Under the 12 mm HDPE bottom plate of a small underwater vehicle runs a plastic keel, held by two M6 screws from below. Each screw needs a thread at the plate, and its tip reaches 1 mm below the plate's top face. One screw stands in the middle of a spine 50 mm wide between two windows, the other 22 mm from the plate's end, and nothing may stand above the plate. If the keel snags, the thrusters can pull on one screw with 66 N; the steady clamping force must not sink the thread into the plastic. The fitter must be able to hold the piece from above while turning the screw. It lives in fresh and sea water, and 120 are needed a year.

HDPE creeps, so the pull is spread: a flange 36 mm across and 4 mm thick lies in a recess, flush with the plate. Round its boss it bears on about 800 mm², and even 1 kN of clamping force presses with only 1.3 MPa. At the recess's floor the spine keeps nearly 7 mm of plastic on each side, and the plate's end nearly 4 mm. The plate's edges are rounded to 3 mm, so at its top face both walls are 3 mm thinner, and the end keeps a lip of only 0.8 mm; the lip carries none of the clamping force, which goes into the recess's floor.

A 14 mm boss reaches down through the plate and gives the M6 screw 10 mm of thread. It ends 1 mm short of the underside, so the keel is drawn against the plate and not against the nut.

A flush round flange offers no grip, so two 3 mm holes, 26 mm apart, take a pin spanner. The shape is turned from 316 bar, boss first, and the two holes are drilled in a jig.

CAD program (FreeCAD, mm):

```python
"""Keel nut."""

import FreeCAD as App
import Part
from FreeCAD import Vector

PLATE_T = 12
KEEL_NUT_D, KEEL_NUT_T, KEEL_NUT_BOSS, KEEL_NUT_PINS = 36, 4, 14, 26


def turned(profile):
    """Revolves corners (r, z) about z."""
    points = [Vector(r, 0, z) for r, z in profile]
    face = Part.Face(Part.makePolygon(points + points[:1]))
    return face.revolve(Vector(0, 0, 0), Vector(0, 0, 1), 360)


KEEL_NUT_PROFILE = [(3, 1 - PLATE_T),
                    (KEEL_NUT_BOSS / 2 - 0.5, 1 - PLATE_T), (KEEL_NUT_BOSS / 2, 1 - PLATE_T + 0.5),
                    (KEEL_NUT_BOSS / 2, -KEEL_NUT_T),
                    (KEEL_NUT_D / 2 - 0.5, -KEEL_NUT_T), (KEEL_NUT_D / 2, -KEEL_NUT_T + 0.5),
                    (KEEL_NUT_D / 2, -0.3), (KEEL_NUT_D / 2 - 0.3, 0),
                    (3, 0)]

nut = turned(KEEL_NUT_PROFILE)
for x in (-KEEL_NUT_PINS / 2, KEEL_NUT_PINS / 2):
    nut = nut.cut(Part.makeCylinder(3 / 2, KEEL_NUT_T, Vector(x, 0, -KEEL_NUT_T)))  # for a pin spanner

result = nut
Part.show(result)
```
